Under each wing of a vertical take-off aircraft hangs a boom with two lift motors. Two ribs, one on each side of its posts, take its force; this is the inboard one, at station 500. Coordinates are (aft, up) from the centre-plane leading edge.

- Local wing: leading edge at 49, chord 310 mm, 14% thick, smaller outward, 0.9 mm skins, nose strip in the first 11 mm.
- Two aluminium blocks, 15.9 × 9.5 mm in section and tilted 2°, rest in the rib at (112, 0) and (283, 6). They push this rib up with up to 250 N at the front and 210 N at the rear.
- Spar, 18 mm, at (179, 5), bonded here. Joiner sleeve, 27 mm, at (145, 6), sliding.
- Six solder barrels, 38 mm across the row and 5.8 mm thick, pass at (216, 12), also tilted 2°.
- A servo cable passes at (246, 9).
- 200 a year, for both wings.

Lift enters the wing through two small blocks, so the wood over them decides the thickness. At the rear block the section is shallow and only about 5.5 mm remains above the middle of the window. In 6 mm birch plywood, 210 N over 16 mm bends that strip with 210 × 16 / 8 = 420 N·mm, or 14 MPa. That is comfortable for birch, and the skin bonded above helps.

Laser cutting places the windows, bores and outline in one pass, which matters because the blocks set the boom's position. The windows are 0.2 mm larger than the blocks and tilted with them. The spar's bore leaves 0.1 mm all round for adhesive; the sleeve's leaves 0.15 mm to slide.

A slot of 43 × 8 mm passes the row of barrels with about 2 mm at each end. The servo cable has a 7 mm hole, and one of 14 mm near the nose saves a little weight. The outline follows the smaller outer face, and varnish keeps damp out.

The part in OpenSCAD (millimetres):

```openscad
// Inner boom rib.

$fn = 96;

GLUE = 0.1;
HEAVY_PLY = 6;

// Wing foil
LENGTH = 1470;
SWEEP = 144;
ROOT = 375;
TIP = 184;
THICK = 0.14;
CAMBER = 8;
EDGE = 1.2;
CAMBER_PEAK = 0.45;
FOIL_STEPS = 96;

DIHEDRAL = 1.2;
INCIDENCE = 2;
PANEL = [523, 306.5];  // y, z
SKIN = 0.9;
MAIN_JOINER = [668, 317.5];  // y, z
MAIN_JOINER_D = 25;
SLEEVE_WALL = 1;
SPAR_Y = 179;
SPAR_Z = 5;
SPAR_D = 18;
BOOM_X = 511;
POST_W = 16;
BOOM_RIB_GAP = POST_W + 0.3;
NOSE_DEPTH = 11;
CORE_END = 0.9;
BOOM = [141, -35.5];  // y, z in the panel
POST_YS = [-29, 142];
POST_TOP = 27;
HARD_POINT = [15.875, 9.525];
BOOM_PLUG_Y = 75;
BARREL_Z = 40;
BARREL_WINDOW = [43, 8];

thickness = HEAVY_PLY;
x = BOOM_X - (BOOM_RIB_GAP + thickness) / 2;
outer_face = x + thickness / 2;
holes = [[82, 3, 14], [246, 9, 7]];  // y, z, diameter

// Leading edge and chord at a station.
function planform(x) = [SWEEP * x / LENGTH, ROOT + (TIP - ROOT) * x / LENGTH];

// NACA four-digit section with a blunt trailing edge: height at the share s of the chord; side 0 is the mean line.
function ordinate(chord, s, side) =
    let (
        half = 5 * THICK * chord * (0.2969 * sqrt(s) - 0.126 * s - 0.3516 * pow(s, 2)
            + 0.2843 * pow(s, 3) - 0.1036 * pow(s, 4)) + EDGE * s,
        reach = s < CAMBER_PEAK ? CAMBER_PEAK : 1 - CAMBER_PEAK
    )
    CAMBER * (1 - pow((s - CAMBER_PEAK) / reach, 2)) + side * half;

// Points of one side, from the leading edge aft, taken in by a wall, to a share of the chord.
function foil_side(lead, chord, side, wall, end) = [
    for (k = [0 : FOIL_STEPS])
        let (
            s = end * (1 - cos(90 * k / FOIL_STEPS)),
            z = ordinate(chord, s, side),
            normal = k == 0 ? [1, 0]
                : side * [ordinate(chord, s + 1e-5, side) - z, -1e-5 * chord]
        )
        [lead + s * chord, z] + wall * normal / norm(normal)
];

module foil(lead, chord, wall, end) {
    upper = foil_side(lead, chord, 1, wall, end);
    lower = foil_side(lead, chord, -1, wall, end);
    polygon(concat(
        [for (k = [FOIL_STEPS : -1 : 0]) upper[k]],
        [for (k = [1 : FOIL_STEPS]) lower[k]]
    ));
}

module slot(length, width) {
    hull()
        for (side = [-1, 1])
            translate([side * (length - width) / 2, 0])
                circle(d = width);
}

// A place of the boom's frame, in the rib's sketch.
module on_boom(y, z) {
    rotate(INCIDENCE)
        translate(BOOM + [y, z])
            children();
}

module rib() {
    station = planform(outer_face);
    difference() {
        foil(station[0], station[1], SKIN + 1.5 * GLUE, CORE_END);

        // nose
        translate([station[0] + NOSE_DEPTH + GLUE - 60, -30])
            square(60);

        translate([SPAR_Y, SPAR_Z])
            circle(SPAR_D / 2 + GLUE);

        for (hole = holes)
            translate([hole[0], hole[1]])
                circle(d = hole[2]);

        // joiner's sleeve
        rotate(INCIDENCE)
            translate([
                MAIN_JOINER[0] - PANEL[0],
                (MAIN_JOINER[1] - PANEL[1]) * cos(DIHEDRAL) - x * sin(DIHEDRAL)
            ])
                circle(MAIN_JOINER_D / 2 + SLEEVE_WALL + 1.5 * GLUE);

        on_boom(BOOM_PLUG_Y, BARREL_Z)
            slot(BARREL_WINDOW[0], BARREL_WINDOW[1]);

        // hard points over the posts
        for (y = POST_YS)
            on_boom(y, POST_TOP + HARD_POINT[1] / 2)
                square(HARD_POINT + 2 * [GLUE, GLUE], center = true);
    }
}

rotate([90, 0, 90])
    linear_extrude(thickness, center = true)
        rib();
```
